The aircraft shows its state by a lamp at the tail, and we need the window that it shines through. The lamp sits inside the electronics room, just under 1 mm behind the wall. The wall is 3.5 mm thick there, with a flat outer seat and a 7 mm round hole. Take the hole's centre on that seat as datum.

The seat is 21.6 mm wide and reaches 8.8 mm down and 6 mm up, where the wall ends. From 4 mm above the datum a cover comes round the window with a notch, open below, 18.8 mm wide and ending 7.15 mm up, its upper corners cut off by 3.5 mm; the window must lie inside it. The light should be visible from well off the axis. The room behind is to be IP65, so rain and dust must not pass the hole. There is no load beyond handling. We build 1,000 aircraft a year, with one window each.

The part has to pass light, spread it and close a hole. Clear polycarbonate, injection moulded, does this in one piece and survives knocks.

The plate is 18 × 14 mm with the same cut corners as the notch, which leaves 0.4 mm at each side and 0.15 mm above. It covers the seat well beyond the 7 mm hole, so there is a broad ring for sealant. The ring is narrowest above the hole, at 2.5 mm, as the plate's top stands 1 mm over the seat's upper edge. It is 2 mm thick, with 4 degrees of draft and a 0.6 mm chamfer on its outer edge.

A 6.8 mm stem centres the lens in the hole. It is 2.5 mm long and so stops 1 mm short of the wall's inner side, clear of the lamp. The stem is hollow, with walls of about 1.2 mm, which avoids a thick lump that would sink; its bore stops at the plate, so nothing leaks through. Twenty small cones on the front, 0.3 mm high, scatter the light sideways.

The mould parts at the plate's back face.

The part in build123d (millimetres):

```python
"""Status lens."""

import math
from build123d import *

WALL = 2.5
DRAFT = 1
LENS_HOLE = 7
LENS_WIDTH, LENS_HEIGHT, LENS_CORNER, LENS_THICK, LENS_FACETS = 18, 14, 3.5, 2, (2.4, 2.4, 5, 4)
DOWN = (Align.CENTER, Align.CENTER, Align.MAX)


def both_sides(half):
    return [*half, *((-x, y) for x, y in reversed(half))]


def inset(points, by):
    """The polygon with each side moved inward, all alike or each by its own amount."""
    by = by if isinstance(by, list) else [by] * len(points)
    sides = []
    for a, b, d in zip(points, [*points[1:], points[0]], by):
        n = Vector(a[1] - b[1], b[0] - a[0]).normalized()
        sides.append((n.X, n.Y, n.X * a[0] + n.Y * a[1] + d))
    return [((c * e - b * f) / (a * e - b * d), (a * f - c * d) / (a * e - b * d)) for (a, b, c), (d, e, f) in zip([sides[-1], *sides], sides)]


def contour(points, z=0, blend=0):
    """A level face through the points, its corners blended over that length."""
    p = [Vector(x, y, z) for x, y in points]
    if not blend:
        return Face(Wire.make_polygon(p))
    ends = [(b + (a - b).normalized() * blend, b, b + (c - b).normalized() * blend) for a, b, c in zip([p[-1], *p], p, [*p[1:], p[0]])]
    return Face(Wire([e for bend, after in zip(ends, [*ends[1:], ends[0]]) for e in (Edge.make_bezier(*bend), Edge.make_line(bend[2], after[0]))]))


def drafted(points, low, high, draft=DRAFT, blend=0):
    """A prism from low to high that narrows toward high."""
    return Solid.make_loft([contour(points, low, blend).outer_wire(), contour(inset(points, abs(high - low) * math.tan(math.radians(draft))), high, blend).outer_wire()], ruled=True)


def octagon(width, height, corner):
    w, h = width / 2, height / 2
    return both_sides([(w - corner, -h), (w, corner - h), (w, h - corner), (w - corner, h)])


def peg(d, low, high, draft=DRAFT):
    """A round boss or core pin, d across at low and narrower at high."""
    way = math.copysign(1, high - low)
    return Solid.make_cone(d / 2, d / 2 - abs(high - low) * math.tan(math.radians(draft)), abs(high - low), Plane((0, 0, low), z_dir=(0, 0, way)))


with BuildPart() as p:
    add(drafted(octagon(LENS_WIDTH, LENS_HEIGHT, LENS_CORNER), 0, LENS_THICK, 4))
    chamfer(p.edges().group_by(Axis.Z)[-1], 0.6)
    with GridLocations(*LENS_FACETS):
        add(peg(1.7, LENS_THICK, LENS_THICK + 0.3, 50))
    Cylinder(LENS_HOLE / 2 - 0.1, WALL, align=DOWN)
    add(peg(LENS_HOLE - 2.6, -WALL, 0, 3), mode=Mode.SUBTRACT)

result = p.part
```
